The patrol robot's frame needs its underside: floor and both sloping ends. Datum: robot's centre at ground level; x across, y to the rear, z up.

- It fits between two side walls, 256 mm apart inside. Their lower edge runs through (y, z) = (±275, 116), (±368, 150), (±410, 311.5) and (±434, 311.5).
- Bumper brackets: three M8 bolts at each end, x = −50, 0, 50, z = 187.
- Lifting handles: feet at x = ±85, z = 275; 560 N upward on one handle.
- Two braking resistors, 400 W together, need a heat sink: M4 screws at x = ±77.5, y = 70 and −140.
- Brake-release barrel, M16: rear, x = 108, z = 288.
- Lead grommets for 8 mm holes: x = 60 in front, −60 at the rear, z = 142. Two drain valves for 8 mm holes.

It meets spray and stones. We need 120 a year.

The walls give the profile; what remains is how to make it tight and strong. One strip of 2.5 mm S235, laser-cut and folded six times, closes floor and ends without a seam across the wet underside. Unfolded it is about 1,130 mm long. Steel lets walls and handles be welded straight to it, and a floor 550 mm long spreads the resistors' heat.

The bends have a 2.5 mm inner radius, equal to the sheet. The short level toes at both ends stiffen the edges and give the parts above a land to weld to.

The laser cuts the plain holes in the flat sheet; those for press nuts are drilled. The bumper bolts get 9 mm holes. The resistor screws get 5.4 mm holes for press nuts, since 2.5 mm is thin for an M4 thread. The drains sit at y = ±250, close to both ends of the floor, so that water finds one of them whether the robot is parked nose up or nose down.

The part in CadQuery (millimetres):

```python
"""Belly. Floor and both sloping noses, in one strip."""

import cadquery as cq

TUB_X = 130
TUB_T = 2.5
SIDE_T = 2
FLOOR_Z = 116
TUB_IN = TUB_X - SIDE_T
TOE_Y = 434
TOE_Z = 314
NOSE = [(-410, TOE_Z - TUB_T), (-368, 150), (-275, FLOOR_Z)]
DRAIN_Y = 250
RELEASE_AT = (108, 288)
CLINCH = {3: 4.2, 4: 5.4, 5: 6.4, 6: 8.7}  # holes for self-clinching nuts
STEP_BOLT_Z = 187
STEP_BOLT_X = (-50, 0, 50)
GROMMET_Z = 142
EDGE_LEAD_X = 60
UNITS = {"Braking resistor": (60, 143, 30, 3)}  # width, length, height, sockets
ON_FLOOR = {"Braking resistor": [(0, 70), (0, -140)]}  # the steel floor is their heat sink
CLEAR = {1.6: 1.8, 3: 3.4, 4: 4.5, 5: 5.5, 6: 6.6, 8: 9, 10: 11}


def both(half):
    """A line and its mirror image."""
    return [*half, *((-y, z) for y, z in half[::-1])]


def sheet_line(points, inset):
    """The other face of a bent strip whose metal lies to the left of the points."""
    spots, line = [cq.Vector(*p) for p in points], []
    ways = [(b - a).normalized() for a, b in zip(spots, spots[1:])]
    for p, u, v in zip(spots, [ways[0], *ways], [*ways, ways[-1]]):
        q = p + cq.Vector(-u.y - v.y, u.x + v.x) * (inset / (1 + u.dot(v)))
        line.append((q.x, q.y))
    return line


def between(a, b, z):
    """Where the line from a to b reaches the height z."""
    return a[0] + (b[0] - a[0]) * (z - a[1]) / (b[1] - a[1])


def on_slope(a, b, z, x=0):
    """A plane on the outside of the slope from a to b, at the height z."""
    return cq.Plane(origin=(x, between(a, b, z), z), xDir=(1, 0, 0), normal=(0, b[1] - a[1], a[0] - b[0]))


def round_bends(body, corners, r):
    """Round the edges that run across the strip at these corners."""
    edges = [body.edges(cq.selectors.NearestToPointSelector((0, y, z))).val() for y, z in corners]
    return body.newObject(edges).fillet(r)


def about(tool):
    """The same tool at the other end."""
    return tool.rotate((0, 0, 0), (0, 0, 1), 180)


# bent strip
under = both([(-TOE_Y, NOSE[0][1]), *NOSE])
upper = sheet_line(under, TUB_T)
belly = cq.Workplane("YZ").polyline(under + upper[::-1]).close().extrude(TUB_IN, both=True)
belly = round_bends(belly, [*under[2:6], upper[1], upper[6]], 2 * TUB_T)
belly = round_bends(belly, [*upper[2:6], under[1], under[6]], TUB_T)

# step bolts, grommets and drains, front and rear
step_bolts = (
    cq.Workplane(on_slope(*NOSE[:2], STEP_BOLT_Z))
    .pushPoints([(x, 0) for x in STEP_BOLT_X])
    .circle(CLEAR[8] / 2)
    .extrude(-TUB_T)
)
grommet = cq.Workplane(on_slope(*NOSE[1:], GROMMET_Z, EDGE_LEAD_X)).circle(8 / 2).extrude(-TUB_T)
drain = cq.Workplane("XY", origin=(0, DRAIN_Y, FLOOR_Z)).circle(8 / 2).extrude(TUB_T)
for tool in (step_bolts, grommet, drain):
    belly = belly.cut(tool).cut(about(tool))

# release, rear only
release = (
    cq.Workplane(on_slope(*NOSE[:2], RELEASE_AT[1]))
    .center(-RELEASE_AT[0], 0)
    .circle(16.5 / 2)
    .extrude(-TUB_T)
)
belly = belly.cut(about(release))

# ears of the units on the floor, which lie across the belly
ear_holes = [
    (x + side * (UNITS[name][1] / 2 + 6), y)
    for name, spots in ON_FLOOR.items()
    for x, y in spots
    for side in (-1, 1)
]
belly = belly.cut(
    cq.Workplane("XY", origin=(0, 0, FLOOR_Z)).pushPoints(ear_holes).circle(CLINCH[4] / 2).extrude(TUB_T)
)

result = belly
```
